- Turns a front and a rear crank together, which lower and raise a shuttle's wheel carriers. Two a shuttle, 600 a year.
- Positions along the axis from the shuttle's middle, in mm; front positive.
- Crank hubs: bore 30, from 363 to 397 at both ends, each with an 8 mm cross hole at 371.5. Front and rear cranks must point the same way.
- Gear: bore 30, 52 wide, keyway 8 mm, centred at +80; 3 mm free on either side of it.
- Ball bearings 6006 (bore 30): from 109 to 122, and on one of the two shafts also from 38 to 51. All slide on from an end.
- Torque: 190 N m enters at the gear, 265 at mid-stroke with the load off centre, about half for each crank. Each crank's overhung load also bends the shaft with up to 200 N m. The shaft swings through 180° and back, 1.5 million times.

Everything slides on from an end and has a 30 mm bore, so I keep one diameter: Ø29.98, ground over the full 794 mm. The material is 42CrMo4; beside a crank, 200 N m of bending gives 76 MPa.

The gear sits off the middle, so the rear length twists more than the front. With 95 N m a side the difference is 0.0024 rad, or 0.04 mm at a 17.5 mm crank. Both carriers therefore move together.

An 8 × 7 × 50 key drives the shaft: 190 N m / 15 mm = 12.7 kN on 42 × 3 mm, or 100 MPa, and 140 with the load off centre. Two grooves, 1.6 wide and 52 apart, take circlips that hold the gear. The clips fit in the 3 mm beside it, and no shoulder is needed.

Each crank is held by an 8 mm pin right through the shaft. Both pin holes and the keyway are milled in one set-up, so the cranks agree with each other and with the gear's teeth.

The part in CadQuery (millimetres):

```python
"""Change shaft."""

import cadquery as cq

PLATE = 15
END_IN = 338
WALL_IN = 109
END_OUT = END_IN + PLATE
B6006 = (30, 55, 13)
SEAT_LIP = 2
CRANK_SHAFT_D = B6006[0]
CRANK_GEAR_W = 52
CRANK_HUB = 34
CROSS_PIN = 8
CROSS_PIN_AT = 8.5
CRANK_SHAFT_FIT = CRANK_SHAFT_D - 0.02  # g6: it slides through its bearings, gear and cranks
LIFT_SEAT = END_OUT + SEAT_LIP  # outer face of a lift crank's bearing
HOUSING_L = 42
CHANGE_SEAT = LIFT_SEAT + HOUSING_L
GEAR_GAP = 3
GEAR_ROOM = CRANK_GEAR_W + 2 * GEAR_GAP


def key_size(d):
    """DIN 6885: width, height, depth in the shaft, depth in the hub."""
    return (6, 6, 3.5, 2.8) if d <= 22 else (8, 7, 4, 3.3)


def key_slot(d, z, length):
    """The outline of a key on its seat, on the +x side of a shaft."""
    return (
        cq.Workplane("YZ")
        .workplane(offset=d / 2 - key_size(d)[2])
        .center(0, z)
        .slot2D(length, key_size(d)[0], 90)
    )


CRANK_KEY = 50
CHANGE_GEAR_AT = WALL_IN - GEAR_ROOM / 2
seat = CHANGE_SEAT
gear_at = CHANGE_GEAR_AT

r, a, b = CRANK_SHAFT_FIT / 2, gear_at - CRANK_GEAR_W / 2, gear_at + CRANK_GEAR_W / 2
part = cq.Workplane("XY").cylinder(2 * seat, r).faces("|Z").edges().chamfer(1)

for z in (a - 1.6, b):
    groove = cq.Workplane("XY", origin=(0, 0, z)).circle(r + 1).circle(14.3).extrude(1.6)
    part = part.cut(groove)

part = part.cut(key_slot(CRANK_SHAFT_D, gear_at, CRANK_KEY).extrude(5))

cross_pins = (
    cq.Workplane("YZ")
    .pushPoints([(0, e * (seat - CRANK_HUB + CROSS_PIN_AT)) for e in (1, -1)])
    .circle(CROSS_PIN / 2)
    .extrude(CRANK_SHAFT_D, both=True)
)
result = part.cut(cross_pins)
```
